This lid closes a 2 L glass fermenter against 0.5 bar, through steam at 121 °C, and is lifted off by hand (200 a year). It lands on a ring, 164 mm outside and 100.5 mm inside, with M5 studs on radius 76 at 58°, 148°, 238° and 328°, in which 1.5 mm baffles, every 90° from 17.5°, reach in to radius 46.7 and up to 1 mm below its face. It takes a 34 mm housing with M4 screws on radius 21 (50°, 170°, 300°), on radius 39 PG13.5 fittings with 12 mm shanks (58°, 92°, 130°), M14×1 glands for 6 mm tubes (207°, 236°, 338°) and an 8 mm tube (165°), a 6 mm thermowell (36°) and an M12×1 septum screw (14°), an M10×1 relief valve on radius 44 (186°), handles on radius 73 (25°, 205°) and a 4 mm earth plug in the rim (85°).

The threaded ports need depth, but a lid lifted by hand should be light. I make it 8 mm thick, and 14 mm only across the middle 100 mm. There a gland port fits its thread, seat and O-ring pocket into 12.1 mm. Keeping 14 mm to the rim would add 13,270 mm² × 6 mm × 0.008 g/mm³ = 640 g.

The thick middle also centres the lid in the ring, with 0.25 mm all round. Four pockets in its edge, 6 mm wide and 5.5 mm deep, clear the baffles.

A 3 mm O-ring sits in a groove 2.4 mm deep, so it is squeezed by a fifth when the lid lands metal to metal. At 0.5 bar the lid is pushed up with 0.05 × π × 58.3² = 534 N, about 133 N on each stud.

Steam and culture call for 316L. The disc is turned from a laser-cut blank and the ports are milled. The PG13.5 threads at 58° and 92° keep 2.4 mm of metal between them. The earth socket is 19 mm deep and ends 4.7 mm short of the groove.

The model, in FreeCAD:

```python
"""Headplate."""

import FreeCAD as App
import Part
from FreeCAD import Vector

EDGE = 0.5
PITCH = {3: 0.5, 4: 0.7, 5: 0.8, 6: 1}  # metric coarse threads
CLEAR = {3: 3.4, 4: 4.5, 5: 5.5, 6: 6.6}  # their clearance holes
SINK = {3: 7.1, 4: 9.4}
BOLT_R = 76
STUD_AT = (58, 148, 238, 328)
RING_D = 164
GROOVE_W = 4.2
GROOVE_R = 56.2
GROOVE_H = 2.4
BAFFLE_AT = 17.5
SCALLOP_W = 6
SCALLOP_R = 45.5
SCALLOP_H = 5.5
LID_T = 8
LID_BOSS_D = 100
LID_BOSS_H = 6
LID_UNDER = -LID_T - LID_BOSS_H
PORT_R = 39
TUBE_PORTS = {"sparger": -22, "condenser": 165, "foam": 207, "harvest": 236}
PROBE_PORTS = {"feed": 58, "ph": 92, "oxygen": 130}
TUBE_D = 6
VENT_D = 8
TUBE_PLAY = 0.2
PORT_TUBE = {name: VENT_D if name == "condenser" else TUBE_D for name in TUBE_PORTS}
GLAND_M = 14
GLAND_TAP = 8
GLAND_SEAT = 9.5
POCKET_W = 1.6
POCKET_H = 2.6
WELL_AT, SEPTUM_AT, RELIEF_AT, RELIEF_R = 36, 14, 186, 44
SEPTUM_M = 12
RELIEF_M = 10
RELIEF_BORE = 4
SMALL_SEAT = 11.5
PG = 20.4
PG_CORE = 19
PG_TAP = 9.3
PG_SEAT = 11.5
PG_HOLE = 12.4
GROUND_AT, GROUND_D, GROUND_L = 85, 4, 19  # socket in the rim for the 4 mm plug that closes the foam probe's circuit
HANDLE_AT = (25, 205)
HANDLE_R = 73
FOOT_SCREWS = 14
HOUSING_D = 34
HOUSING_BOLT_R = 21
HOUSING_BOLT_AT = (50, 170, 300)
HOUSING_TAP = 8.5


def rod(d, z0, z1, place=App.Placement()):
    return Part.makeCylinder(d / 2, z1 - z0, Vector(0, 0, z0)).transformed(place.toMatrix())


def bore(piece, d, z0, z1, places=(App.Placement(),)):
    return piece.cut([rod(d, z0, z1, place) for place in places])


def bevel(piece, d, z, size=EDGE):
    """Chamfers the round edge of that diameter and height."""
    rims = [e for e in piece.Edges if isinstance(e.Curve, Part.Circle)]
    rims = [e for e in rims if abs(2 * e.Curve.Radius - d) < 0.01 and abs(e.Curve.Center.z - z) < 0.01]
    return piece.makeChamfer(size, rims)


def tapped(piece, d, depth, places):
    """A blind thread, and the core hole two pitches beyond it."""
    piece = bore(piece, d, -depth, 0, places)
    return bore(piece, d - PITCH[d], -depth - 2 * PITCH[d], 0, places)


def around(r, angle, y=0, z=0):
    turn = App.Placement(Vector(), App.Rotation(Vector(0, 0, 1), angle))
    return turn * App.Placement(Vector(r, y, z), App.Rotation())


HOUSING_BOLTS = [around(HOUSING_BOLT_R, a) for a in HOUSING_BOLT_AT]
SMALL_PORTS = [(around(PORT_R, SEPTUM_AT), SEPTUM_M, TUBE_D + TUBE_PLAY), (around(RELIEF_R, RELIEF_AT), RELIEF_M, RELIEF_BORE)]
GROUND = around(RING_D / 2, GROUND_AT, z=-LID_T / 2) * App.Placement(Vector(), App.Rotation(Vector(0, 1, 0), 90))
HANDLE_SCREWS = [around(HANDLE_R, a, y) for a in HANDLE_AT for y in (-FOOT_SCREWS / 2, FOOT_SCREWS / 2)]

lid = rod(RING_D, -LID_T, 0).fuse(rod(LID_BOSS_D, LID_UNDER, -LID_T)).removeSplitter()
lid = bore(lid, HOUSING_D, LID_UNDER, 0)
for d, z in ((RING_D, 0), (RING_D, -LID_T), (LID_BOSS_D, LID_UNDER)):
    lid = bevel(lid, d, z)
lid = bevel(lid, HOUSING_D, 0, 0.8)
lid = tapped(lid, 4, HOUSING_TAP, HOUSING_BOLTS)

# room for the baffles' lugs
w = SCALLOP_W / 2
x0, x1 = SCALLOP_R + w, SCALLOP_R + 3 * w
slot = Part.Wire([
    Part.LineSegment(Vector(x0, -w, LID_UNDER), Vector(x1, -w, LID_UNDER)).toShape(),
    Part.Arc(Vector(x1, -w, LID_UNDER), Vector(x1 + w, 0, LID_UNDER), Vector(x1, w, LID_UNDER)).toShape(),
    Part.LineSegment(Vector(x1, w, LID_UNDER), Vector(x0, w, LID_UNDER)).toShape(),
    Part.Arc(Vector(x0, w, LID_UNDER), Vector(x0 - w, 0, LID_UNDER), Vector(x0, -w, LID_UNDER)).toShape(),
])
scallop = Part.Face(slot).extrude(Vector(0, 0, SCALLOP_H))
lid = lid.cut([scallop.rotated(Vector(), Vector(0, 0, 1), BAFFLE_AT + 90 * i) for i in range(4)])

groove = rod(2 * GROOVE_R + GROOVE_W, -LID_T, -LID_T + GROOVE_H)
lid = lid.cut(groove.cut(rod(2 * GROOVE_R - GROOVE_W, -LID_T, -LID_T + GROOVE_H)))

for name, tube in PORT_TUBE.items():
    port = [around(PORT_R, TUBE_PORTS[name])]
    lid = bore(lid, GLAND_M, -GLAND_TAP, 0, port)
    lid = bore(lid, GLAND_M - 1, -GLAND_SEAT, 0, port)
    lid = bore(lid, tube + 2 * POCKET_W, -GLAND_SEAT - POCKET_H, 0, port)
    lid = bore(lid, tube + TUBE_PLAY, LID_UNDER, 0, port)

probes = [around(PORT_R, a) for a in PROBE_PORTS.values()]
lid = bore(lid, PG, -PG_TAP, 0, probes)
lid = bore(lid, PG_CORE, -PG_SEAT, 0, probes)
lid = bore(lid, PG_HOLE, LID_UNDER, 0, probes)

for place, d, passage in SMALL_PORTS:
    lid = bore(lid, d, -GLAND_TAP, 0, [place])
    lid = bore(lid, d - 1, -SMALL_SEAT, 0, [place])
    lid = bore(lid, passage, LID_UNDER, 0, [place])

lid = bore(lid, TUBE_D + TUBE_PLAY, LID_UNDER, 0, [around(PORT_R, WELL_AT)])
lid = bore(lid, CLEAR[5], -LID_T, 0, [around(BOLT_R, a) for a in STUD_AT])

lid = bore(lid, CLEAR[4], -LID_T, 0, HANDLE_SCREWS)
sink = Part.makeCone(SINK[4] / 2, 0, SINK[4] / 2, Vector(0, 0, -LID_T))
lid = lid.cut([sink.transformed(place.toMatrix()) for place in HANDLE_SCREWS])

lid = bore(lid, GROUND_D, -GROUND_L, 0, [GROUND])

result = lid.removeSplitter()
Part.show(result)
```
